Two sheets meet edge to edge across the front of a clean-room purge station, and a rail behind the joint must hold both of them and back the 1 mm gap, centred 745.5 mm above the floor. The front panel below it and the console above it weigh about 6 kg together and lie against the rail's front face, 313.8 mm ahead of the station's centre; each has M5 screws 111 mm left and right of centre, the panel's at a height of 735.5 mm and the console's at 755.5 mm. The rail is welded into the frame between two posts with inner faces 310.7 mm either side of centre, and 30 are needed a year.

The two screw rows set the size of this rail. They lie 10 mm above and below its axis, and the countersunk head of each M5 rivet nut is 9.6 mm across, so the face must reach at least 14.8 mm each way. A 25.4 mm tube ends at 12.7 mm. A 38.1 mm tube leaves 4.2 mm of steel beyond each head.

Load hardly counts: 59 N at mid-span gives 59 x 621 / 4 = 9,200 N mm, or 3 MPa at a modulus of 3,180 mm³.

S235 tube with a 2 mm wall is sawn square to 621.4 mm and welded at both ends. A 3 mm hole underneath vents it during welding. The four 7 mm holes follow afterwards, drilled through a template for the whole front, so panel and console line up along the seam. Their 1.3 mm chamfers sink the nuts' heads, and both sheets lie flat.

The part in OpenSCAD (millimetres):

```openscad
// Seam rail. Its length runs along z, from the left post at z = 0 to the right one;
// y points up in the station, and the front face is at x = -TUBE / 2.

$fn = 96;
eps = 0.01;

SHEET = 1.21;
TUBE = 38.1;
TUBE_WALL = 2;
TUBE_R = 3;
WIDTH = 700;
SIDE_X = WIDTH / 2;
FRAME_X = SIDE_X - SHEET;
INNER_X = FRAME_X - TUBE;
VENT_X = -180;
VENT_D = 3;
SEAM_ROW = [-111, 111];
SEAM_OFFSET = 10;
SCREW_D = 5;
RIVET_NUT_WALL = 1;
RIVET_NUT_HEAD = 1.3;

module centred(size, r) {
    offset(r = r) square(size - 2 * r, center = true);
}

// Square tube along z.
module tube(length, size = TUBE) {
    linear_extrude(length)
        difference() {
            centred(size, TUBE_R);
            centred(size - 2 * TUBE_WALL, TUBE_R - TUBE_WALL);
        }
}

// A hole through one wall, whose outer face is at z = 0.
module wall_hole(d, chamfer = 0) {
    translate([0, 0, -TUBE_WALL - eps])
        cylinder(d = d, h = TUBE_WALL + 2 * eps);
    if (chamfer > 0)
        translate([0, 0, -chamfer])
            cylinder(r1 = d / 2, r2 = d / 2 + chamfer + eps, h = chamfer + eps);
}

difference() {
    tube(2 * INNER_X);

    // weld vent
    translate([0, -TUBE / 2, INNER_X + VENT_X])
        rotate([90, 0, 0])
            wall_hole(VENT_D);

    // rivet nuts on both sides of the seam
    for (x = SEAM_ROW, s = [-1, 1])
        translate([-TUBE / 2, s * SEAM_OFFSET, INNER_X + x])
            rotate([0, -90, 0])
                wall_hole(SCREW_D + 2 * RIVET_NUT_WALL, RIVET_NUT_HEAD);
}
```
